A 2.93 kg robot arm hangs on a belt and must stay put without power. The block asked for here balances it inside the column. Origin in the middle of the column's chamber, x right, y to the rear.

- The hanging set should weigh 2.6 kg. Shoes, trim plates, buffers and clamp make up 0.34 kg of it.
- Chamber: 86 x 53 mm, 730 mm high. Stroke 635 mm.
- A 3 mm guide shoe goes on each end.
- The trim plates stack 12 mm high on the upper shoe and rise through a window in the chamber's lid. A tongue in this window, 13 mm wide, meets the upper buffer at x = 14 mm, y = 18 mm.
- Belt: 9 mm wide at x = -30.5 mm, its back at y = -14.1 mm. A clamp 36 mm long holds it from the front and reaches x = -19 mm.
- Two 26 mm pulleys, with axes 22 mm above the chamber's floor and 3 mm below its top, and screw heads beside them fill the corner left of x = -23 mm and in front of y = -8 mm.
- Buffers: 12 mm in diameter, 20 mm long, M4 stud, one for each end. They give 3.5 mm.
- 200 a year.

The stroke leaves 730 - 635 = 95 mm of height for block and buffers, so the block must be dense and the buffers sunk. Bright flat bar of S235, 80 x 50 mm, fits the chamber with 3 and 1.5 mm a side. Sawn 80 mm long and notched, it keeps 288 cm³, or 2.26 kg. Aluminium would give 0.78 kg.

Each buffer sits 12.5 mm deep in a bay and stands out 7.5 mm, past the shoe. Standing on the ends instead, two buffers would leave 55 mm for the block. The bays are 16 mm wide, so the rubber can bulge, and run out at the back, because a round hole would break through there anyway.

A notch in the front left corner passes the pulleys. At the bottom of the stroke the lower pulley reaches 27 mm up the block. A centred clamp would begin at 22 mm and hit it, so its seat is raised 8.5 mm. Zinc plating prevents rust.

CAD program (FreeCAD, mm):

```python
"""Counterweight, with the origin in the middle of the uncut block.

BELT_X, BELT_Y, WEIGHT_X and WEIGHT_Y are measured from the axis on which the column turns.
WEIGHT_X, WEIGHT_Y is the middle of the chamber; BELT_Y is that of the pulleys' axes.
"""

from math import pi
import FreeCAD as App
import Part
from FreeCAD import Vector

BUFFER_D = 12
BUFFER_L = 20
BELT_X, BELT_Y = -23.5, 106  # lift belt
CLAMP_TEETH = 12
CLAMP_T = 4.6
CLAMP_RISE = 8.5
WEIGHT_X, WEIGHT_Y, WEIGHT_W, WEIGHT_T, WEIGHT_L = 7, 132.5, 80, 50, 80
SHOE_T = 3
BUFFER_X, BUFFER_Y, BUFFER_ROOM, BUFFER_PROUD = 14, 18, 16, 4.5  # a buffer is sunk in each end of the weight, and stands proud of its shoe
PITCH = 3
BELT_T = 1.3
DRIVE_TEETH = 24
CLAMP_L = CLAMP_TEETH * PITCH
THREAD_PITCH = {3: 0.5, 4: 0.7}


def both_sides(*spots):
    return [(s * x, y) for x, y in spots for s in (1, -1)]


def tip_r(teeth):
    return teeth * PITCH / (2 * pi) - 0.38


def block(x0, x1, y0, y1, z0, z1):
    return Part.makeBox(abs(x1 - x0), abs(y1 - y0), abs(z1 - z0), Vector(min(x0, x1), min(y0, y1), min(z0, z1)))


def tap(d, length, grip, place, way):
    """A tapped hole from place on the tapped face, way into the part; grip is what the screw clamps."""
    pitch = THREAD_PITCH[d]
    depth = length - grip + 2 * pitch
    thread = Part.makeCylinder(d / 2, depth, place, way)
    return thread.fuse(Part.makeCylinder((d - pitch) / 2, depth + 3 * pitch, place, way))


SHOE_HOLES = both_sides((25, 10))
NOTCH_X, NOTCH_Y = -11.5 - WEIGHT_X, 126 - WEIGHT_Y  # weight and shoes pass the pulleys here


def buffer_bay(width):
    """Round a buffer of the weight at the origin, and on past the weight's back."""
    r = width / 2
    arc = Part.Arc(Vector(-r, 0, 0), Vector(0, -r, 0), Vector(r, 0, 0)).toShape()
    sides = Part.makePolygon([Vector(r, 0, 0), Vector(r, BUFFER_D, 0), Vector(-r, BUFFER_D, 0), Vector(-r, 0, 0)])
    return Part.Face(Part.Wire([arc] + sides.Edges))


weight = block(-WEIGHT_W / 2, WEIGHT_W / 2, -WEIGHT_T / 2, WEIGHT_T / 2, -WEIGHT_L / 2, WEIGHT_L / 2)
face = BELT_Y + tip_r(DRIVE_TEETH) + BELT_T - WEIGHT_Y
weight = weight.cut(block(-WEIGHT_W, NOTCH_X, -WEIGHT_T, face, -WEIGHT_L, WEIGHT_L))
for s in (1, -1):
    end = CLAMP_RISE + s * CLAMP_L / 2
    room = block(-WEIGHT_W, NOTCH_X, face, NOTCH_Y, end, s * WEIGHT_L)
    corner = Vector(NOTCH_X, (face + NOTCH_Y) / 2, end)
    room = room.makeFillet(5.5, [e for e in room.Edges if (e.CenterOfMass - corner).Length < 0.01])
    weight = weight.cut(room)

# clamp screws
for z in (-12, 0, 12):
    weight = weight.cut(tap(3, 10, CLAMP_T, Vector(BELT_X - WEIGHT_X + 7.5, face, CLAMP_RISE + z), Vector(0, 1, 0)))

for s in (1, -1):
    # shoe screws
    for x, y in SHOE_HOLES:
        weight = weight.cut(tap(3, 8, SHOE_T, Vector(x, y, s * WEIGHT_L / 2), Vector(0, 0, -s)))
    seat = Vector(BUFFER_X, BUFFER_Y, s * (WEIGHT_L / 2 + SHOE_T + BUFFER_PROUD - BUFFER_L))
    weight = weight.cut(buffer_bay(BUFFER_ROOM).translated(seat).extrude(Vector(0, 0, s * BUFFER_L)))
    weight = weight.cut(tap(4, 6, 0, seat, Vector(0, 0, -s)))  # for the buffers' M4 studs

result = weight.removeSplitter()
Part.show(result)
```
